A stair landing hangs off the back of our gantry's box beam on two brackets. Design the piece by which one bracket meets the beam.

The datum is the bracket's top edge, at its left side. The bracket is a pair of upright plates, each 9.53 mm thick and 480 mm deep, with outer faces 90 mm apart. They stand against your piece's outer side. Behind it is the beam's web, 12 mm thick, flat and upright. The beam is a box that can't be reached inside at one of the two brackets, and both should be alike. The landing has to come off again for transport.

With a person at the outer edge and the stair's upper end hanging on it, one bracket pulls away at the top with 6 kN m. Indoor use. 48 a year.

The plate is as wide and as deep as the bracket, 90 x 480 mm, so the two uprights land flush on its long edges. I cut it from 12.7 mm S235.

The landing must come off, so it is screwed, into threads in the web. Five M12 screws stand in one row midway between the uprights. The clear gap there is 71 mm, and an 18 mm screw head with its key has room.

The load tips the plate about its lower edge, so three screws sit near the top, 30, 80 and 130 mm down. Two more at 360 and 440 mm hold the lower end. Sharing by distance from the lower edge, the top screw takes 6 kN m x 450 / 501,000 mm² = 5.4 kN, which is light for an M12. The holes are 13.5 mm, enough play for a welded bracket.

The part in build123d (millimetres):

```python
"""Bracket foot."""

from collections import namedtuple
from build123d import *

T13 = 12.7
EDGE_BREAK = 0.3  # on the cut edges that a hand meets
PITCH = {3: 0.5, 4: 0.7, 5: 0.8, 6: 1, 8: 1.25, 10: 1.5, 12: 1.75, 14: 2, 16: 2, 18: 1, 20: 2.5, 24: 3}
CLEAR = {3: 3.4, 4: 4.5, 5: 5.5, 6: 6.6, 8: 9, 10: 11, 12: 13.5, 14: 16, 16: 17.5, 20: 22, 24: 26}
BRACKET_H = 480
BRACKET_FOOT_W = 90  # a bracket plate on each side of its screws
BRACKET_BOLTS = [(BRACKET_FOOT_W / 2, -z) for z in (30, 80, 130, 360, 440)]
DOWN = (0, 0, -1)
ON_BASE = (Align.CENTER, Align.CENTER, Align.MIN)
Feature = namedtuple("Feature", "kind d at way depth")
FEATURES = []  # the drilled, tapped and milled features, in the order in which they are modelled


def facing(at, way, x=None):
    return Location(Plane(at, x_dir=x, z_dir=way))


def level(z, points):
    return [(x, y, z) for x, y in points]


def corners(across, along):
    return [(across[0], along[0]), (across[1], along[0]), (across[1], along[1]), (across[0], along[1])]


def outline(points, radius=0, mode=Mode.ADD):
    """A polygon with rounded corners in the sketch at hand."""
    face = Face(Wire.make_polygon(points))
    add(face.fillet_2d(radius, face.vertices()) if radius else face, mode=mode)


def holes(d, mouths, depth, way=DOWN, kind="drill", frame=Location()):
    """Holes in the part at hand. Kinds: drill, ream, tap (through), blind (tapped), bore (a milled fit), seat (finished by a boring head), line (bored from the far side), pocket, face, mark."""
    planes = [Plane(frame * facing(mouth, way)) for mouth in mouths]
    with Locations(*planes):
        Cylinder(d / 2, depth, align=ON_BASE, mode=Mode.SUBTRACT)
        if kind == "blind":
            core, drilled = (d - PITCH[d]) / 2, depth + 2 * PITCH[d]
            Cylinder(core, drilled, align=ON_BASE, mode=Mode.SUBTRACT)
            with Locations((0, 0, drilled)):
                Cone(core, 0, 0.6 * core, align=ON_BASE, mode=Mode.SUBTRACT)
        if kind == "mark":
            with Locations((0, 0, depth)):
                Cone(d / 2, 0, 0.3 * d, align=ON_BASE, mode=Mode.SUBTRACT)
    FEATURES.extend(Feature(kind, d, plane.origin, plane.z_dir, depth) for plane in planes)


def break_edges(faces):
    """Chamfers all round these faces of the part at hand."""
    chamfer(faces.edges(), EDGE_BREAK)


def plate(points, thickness, radius=0, broken=False):
    with BuildPart() as part:
        with BuildSketch():
            outline(points, radius)
        extrude(amount=thickness)
        if broken:
            break_edges(part.faces().filter_by(Plane.XY))
    return part.part


with BuildPart() as part:
    add(plate(corners((0, BRACKET_FOOT_W), (-BRACKET_H, 0)), T13))
    holes(CLEAR[12], level(T13, BRACKET_BOLTS), T13)

result = part.part
```
